- Moving part of an exhaust valve in an oil-sealed vacuum pump. It lets compressed gas out and nothing back.
- Datum: the flat iron seat, height 0, at the floor of a round well 20 mm across and 12 deep.
- Port in the middle of the seat: 10 mm in two of the valves, 8 mm in the third. The same pad serves all three.
- Spring above: 11.2 mm outside, 9.4 inside, about 1.3 N when shut. It needs a seat at height 4 and must stay centred.
- A fixed stud ends at height 13.5 and should stop the pad after 3 mm of lift.
- Beats up to 48 times a second. Shut, it may have vacuum below and 0.5 bar gauge above.
- Hot mineral oil, air, water vapour.
- 9,000 a year.

The pad must seal on bare iron, beat quickly and live in hot oil. Fluoro rubber stands the oil and heat and settles on the seat, so pad and seal can be one compression-moulded piece.

The disc is 15 mm across, which overlaps the larger port by 2.5 mm all round. It is 4 mm thick to bridge that port: with vacuum below, 0.15 MPa on 79 mm² presses it down with about 12 N.

Four lobes reach to within 0.3 mm of the well's wall and keep the pad over its port. Between them about 108 mm² stays open for gas, more than the port itself.

A nipple, 9.2 mm across at its foot, centres the spring and tapers so that the coils slip on. Its top is at 10.5 mm, so it meets the stud after 3 mm. At that lift the gap round the port is π × 10 × 3 = 94 mm², again more than the port, and the rubber cushions the stop.

CAD program (CadQuery, mm):

```python
"""Valve pad."""

import cadquery as cq

WELL_D = 20
PAD_T = 4
PAD_NIPPLE = 6.5

pad = (
    cq.Workplane("XZ")
    .polyline([(0, 0), (7.5, 0), (7.4, PAD_T), (4.6, PAD_T), (4.2, PAD_T + PAD_NIPPLE), (0, PAD_T + PAD_NIPPLE)])
    .close()
    .revolve(360, (0, 0, 0), (0, 1, 0))
)

# lobes guide it in the well; gas passes between them
lobe = cq.Solid.makeCone(2, 1.9, PAD_T)
lobes = (
    cq.Workplane("XY")
    .polarArray(WELL_D / 2 - 2.3, 0, 360, 4)
    .eachpoint(lambda loc: lobe.moved(loc))
)

result = pad.union(lobes)
```
